Each thruster of an underwater vehicle needs a nose that holds the propeller on its shaft and closes the flow behind the hub.
- Datum: the hub's front face, flat and 20 mm across.
- The shaft's M5 thread stands 8 mm out of that face.
- A fixed nozzle surrounds the propeller and stays on when it is changed. Its edge is 84 mm wide inside and stands 6 mm ahead of that face.
- On the four lift thrusters, which point upward, the float stands round the nozzle and 27 mm higher than its edge. It is open only toward a window in the side plate, whose top lies 10 mm above the edge.
- The propeller pushes against this part with about 50 N when running in reverse. Its direction changes often, at up to 3,500 rpm.
- Propellers are changed on site with a hand tool, so the part must come off again.
- Hub and shaft are stainless steel 316. They run in plastic bearings, so no anode protects them. Fresh and sea water.
- Eight to a vehicle, 400 a year.

I turn this from 316 bar, the metal of hub and shaft, so no cell forms between them. It starts at the hub's 20 mm diameter and rounds off to a nose 19 mm long, without a step in the flow. It is then polished.

The M5 thread is 9.5 mm deep. The shaft fills 8 of them, so the face clamps the hub before the shaft's end can touch bottom. A reverse thrust of 50 N on the thread's 14 mm² stress area is under 4 MPa. Reversing could shake the thread loose, so it takes a removable threadlocker.

Flats for a spanner would break the round shape. Instead, two radial holes, 2.5 mm wide and 3 deep, take a pin spanner 3.5 mm ahead of the hub. That is 2.5 mm inside the nozzle's edge, where a flat spanner's handle would strike the nozzle. The spanner must therefore be cranked: if it is 3 mm thick, a handle set 5 mm outward, away from the propeller, passes the edge with 1 mm to spare. On a lift thruster the spanner goes in through the side plate's window: it is 8 mm high in all, and 10 mm are free above the edge. Its handle swings only part of a turn there, so the propeller and this part are turned back by hand between strokes.

CAD program (CadQuery, mm):

```python
"""Spinner. z runs along the shaft toward the nose's tip; the hub's front face lies at z = 56."""

import cadquery as cq

THREAD_D, PITCH = 5, 0.8
PROP_HUB_D = 20
PROP_FRONT = 56
SPINNER_TIP, SPINNER_THREAD, SPANNER_Z, SPANNER_HOLE, SPANNER_DEEP = 75, 9.5, 59.5, 2.5, 3
SHOULDER_Z, TIP_D, CHAMFER = 66, 7, 0.3


def blind(d, depth):
    """A drilled hole up from the origin, with the point of a 118 degree drill."""
    return (
        cq.Workplane("XZ")
        .polyline([(0, -1), (d / 2, -1), (d / 2, depth), (0, depth + 0.3 * d)])
        .close()
        .revolve(360, (0, 0, 0), (0, 1, 0))
    )


# The half section of the turned piece
section = (
    cq.Sketch()
    .polygon([
        (0, PROP_FRONT),
        (PROP_HUB_D / 2 - CHAMFER, PROP_FRONT),
        (PROP_HUB_D / 2, PROP_FRONT + CHAMFER),
        (PROP_HUB_D / 2, SHOULDER_Z),
        (TIP_D / 2, SPINNER_TIP),
        (0, SPINNER_TIP),
        (0, PROP_FRONT),
    ])
    .vertices(cq.selectors.NearestToPointSelector((PROP_HUB_D / 2, SHOULDER_Z, 0)))
    .fillet(14)
    .reset()
    .vertices(cq.selectors.NearestToPointSelector((TIP_D / 2, SPINNER_TIP, 0)))
    .fillet(5)
    .reset()
)
spinner = cq.Workplane("XZ").placeSketch(section).revolve(360, (0, 0, 0), (0, 1, 0))

# Blind tapped hole: the thread at its major diameter, the core hole two pitches deeper
core = blind(THREAD_D - PITCH, SPINNER_THREAD + 2 * PITCH).translate((0, 0, PROP_FRONT))
thread = (
    cq.Workplane("XY", origin=(0, 0, PROP_FRONT - 1))
    .circle(THREAD_D / 2)
    .extrude(SPINNER_THREAD + 1)
)
spinner = spinner.cut(core).cut(thread)

spanner_hole = (
    blind(SPANNER_HOLE, SPANNER_DEEP)
    .rotate((0, 0, 0), (0, 1, 0), -90)
    .translate((PROP_HUB_D / 2, 0, SPANNER_Z))
)
for angle in (0, 180):
    spinner = spinner.cut(spanner_hole.rotate((0, 0, 0), (0, 0, 1), angle))

result = spinner
```
